When a sweeper's side brush hits a post, its arm folds back about an upright pivot. This piece turns with the arm, limits the swing and takes the return spring. Positions are from the pivot axis, seen from above on the left arm; angles run anticlockwise.

- The arm's pivot tube, 43 mm outside, passes through it. The arm's steel channel, 53 mm wide, ends flush under it. Both are joined to it rigidly.
- A fixed base lies 12 mm above the channel's end. From it hangs a screw head, 16 mm across and 10 high, 60 mm from the axis at 180°.
- Swing: 34°, ended both ways by that head. In the arm's frame the head moves from 180° to 146°.
- Spring pin: M6 shoulder screw from below, 65 mm out at 100°, with a push of 250 N.
- Load on the stop: 2 kN.
- Outdoors, wet and gritty.
- 200 a year; left and right arms mirror each other.

One flat plate can do all three jobs. I cut it from 8 mm S355. Lying on the channel, it leaves 4 mm to the base above, and the screw head reaches 6 mm into its thickness.

A curved slot, 18 mm wide on a 60 mm radius, runs past the head, and its two ends are the stops. That leaves 5.4 mm of metal outside the slot at its thinnest. The head is slimmer than the slot's round ends and touches them on a narrow strip, 6 mm high. Under 2 kN the pressure there peaks near 410 MPa, which S355 takes without denting, so the ends won't hammer out.

A slot of 16.5 mm would be too tight. A knurled M10 head may measure 16.27 mm, and 0.08 mm of powder on each wall would then leave it 0.07 mm in all, while the hole's slip on the pivot tube alone can set the plate 0.15 mm off. The head could jam, and the arm then wouldn't fold. At 18 mm the same head has 1.57 mm in all. In the wider slot a 16 mm head runs about 0.9° past each end centre, so these lie at 179.1° and 146.9° to keep the 34°.

The 43.3 mm hole slips over the pivot tube for welding. The outline is drawn tight round the hub, the slot and the spring's pin, where 12 mm of radius surrounds a tapped M6 hole. Eight millimetres gives that thread more than its own diameter.

Because the plate is flat and its holes go straight through, the same piece turned over serves the other arm. Laser cutting needs no tool for the curved slot. It is powder coated with the arm.

CAD program (build123d, mm):

```python
"""Swing tail."""

import math
from functools import cache
from build123d import *

def sin(degrees):
    return math.sin(math.radians(degrees))


def cos(degrees):
    return math.cos(math.radians(degrees))


CHANNEL_W = 43
SWING = 34
SWING_T = 8
SWING_STOP = 60
SWING_STOP_ANGLE = 180
SPRING_ARM, SPRING_ANGLE, SPRING_FITTED = 65, 100, 175
SPRING_PINS = [(SPRING_ARM * cos(SPRING_ANGLE) - along * sin(SPRING_ANGLE), SPRING_ARM * sin(SPRING_ANGLE) + along * cos(SPRING_ANGLE)) for along in (0, SPRING_FITTED)]  # on the arm and on its base
CAP_HEAD = {3: (5.5, 3, 2.5), 4: (7, 4, 3), 5: (8.5, 5, 4), 6: (10, 6, 5), 8: (13, 8, 6), 10: (16, 10, 8), 12: (18, 12, 10)}  # ISO 4762


def hull(*circles):
    """The outline drawn tight round circles (x, y, radius), given anticlockwise."""
    runs = []
    for (x0, y0, r0), (x1, y1, r1) in zip(circles, circles[1:] + circles[:1]):
        out = math.degrees(math.atan2(y1 - y0, x1 - x0) - math.acos((r0 - r1) / math.hypot(x1 - x0, y1 - y0)))
        runs.append(((x0 + r0 * cos(out), y0 + r0 * sin(out)), (x1 + r1 * cos(out), y1 + r1 * sin(out))))
    edges = []
    for (a, b), (c, _) in zip(runs, runs[1:] + runs[:1]):
        edges += [Edge.make_line(a, b), Edge.make_tangent_arc(b, Vector(b) - Vector(a), c)]
    return Face(Wire(edges))


def holes(points, diameter, plane=Plane.XY, reach=15):
    """Holes square to a plane, as far as reach to each side of it."""
    add([Solid.make_cylinder(diameter / 2, 2 * reach, Plane(plane.from_local_coords((u, v, -reach)), plane.x_dir, plane.z_dir)) for u, v in points], mode=Mode.SUBTRACT)


def on_swing_stop(turn):
    return SWING_STOP * cos(SWING_STOP_ANGLE - turn), SWING_STOP * sin(SWING_STOP_ANGLE - turn)


@cache
def make_swing_tail():  # turned over for the right side
    with BuildPart() as tail:
        with BuildSketch():
            add(hull((0, 0, 30), (*SPRING_PINS[0], 12), (*on_swing_stop(SWING), 17), (*on_swing_stop(0), 17)))
            SlotArc(Edge.make_circle(SWING_STOP, start_angle=SWING_STOP_ANGLE - SWING + 0.9, end_angle=SWING_STOP_ANGLE - 0.9), CAP_HEAD[10][0] + 2, mode=Mode.SUBTRACT)  # room for a knurled head, powder coat and grit
        extrude(amount=SWING_T / 2, both=True)
        holes([(0, 0)], CHANNEL_W + 0.3)
        holes(SPRING_PINS[:1], 6)  # M6
    return tail.part


result = make_swing_tail()
```
